We need a cover for the belt opening in the back of a lathe's headstock. Heights are from the headstock's foot, on the centreline of a flat, upright face.

The opening is 62 wide and runs from 38 to 188. Above it, at 195, is an M6 thread for a hand knob with a stud. Below it, at 29, sits a fixed shoulder screw with a neck 5.5 across and 2.5 long under an 8.5 head. The user must get the cover out of the way without tools and without dropping any screw, several times a session. A second knob, fixed with an M6 screw, serves as the grip; put it near the middle.

The cover keeps fingers and shavings away from a running belt, and carries no other load. 3,000 a year.

This is a flat guard, so 1.5 mm sheet steel, laser-cut, tumbled and powder-coated, does the job without any bends. It measures 82 x 177 mm and overlaps the opening by 10 mm at each side and at least 13 mm above and below.

The fixings allow a lift-off movement. At the bottom edge an open slot, 6 mm wide, drops over the neck of the shoulder screw, whose head holds the sheet. At the top, a slot 6.6 mm wide gives the knob's stud 20 mm of travel; its lower end lies over the opening, but is too narrow for a finger. With the knob slackened by five turns, the cover rises until it leaves the lower screw. The head of the grip's screw, 4.6 mm high, stands behind the sheet in the opening, so the user draws the cover out by 5 mm to pass the opening's edge, then swings it aside on the upper screw. A stud 10 mm long still has 3.5 mm in its thread then, so the knob can stay there. Let go, the cover would fall back over the opening, so the user turns it on until it points straight up, lifts it to the end of its slot, which clears the opening, and tightens the knob again.

The 6.6 mm hole for the grip is at height 117, near the middle. The corners are rounded to 2 mm for the hands.

CAD program (OpenSCAD, mm):

```openscad
// Belt cover, lying flat: heights from the headstock's foot run along Y, and Z points away from the headstock.

$fn = 96;

cover_w = 82;
cover_low = 24;
cover_top = 201;
cover_t = 1.5;
knob_z = 195;
grip_knob_z = 117;
stud_z = 29;
cover_lift = 20;

// Slot along Y, centred, with its length over the round ends
module slot(length, d) {
    hull()
        for (side = [-1, 1])
            translate([0, side * (length - d) / 2])
                circle(d = d);
}

module cover() {
    linear_extrude(cover_t)
        difference() {
            offset(r = 2)
                offset(delta = -2)
                    translate([-cover_w / 2, cover_low])
                        square([cover_w, cover_top - cover_low]);

            translate([0, knob_z - cover_lift / 2])
                slot(cover_lift + 6.6, 6.6);

            translate([0, cover_low])
                slot(2 * (stud_z - cover_low) + 6, 6);

            translate([0, grip_knob_z])
                circle(r = 3.3);
        }
}

cover();
```
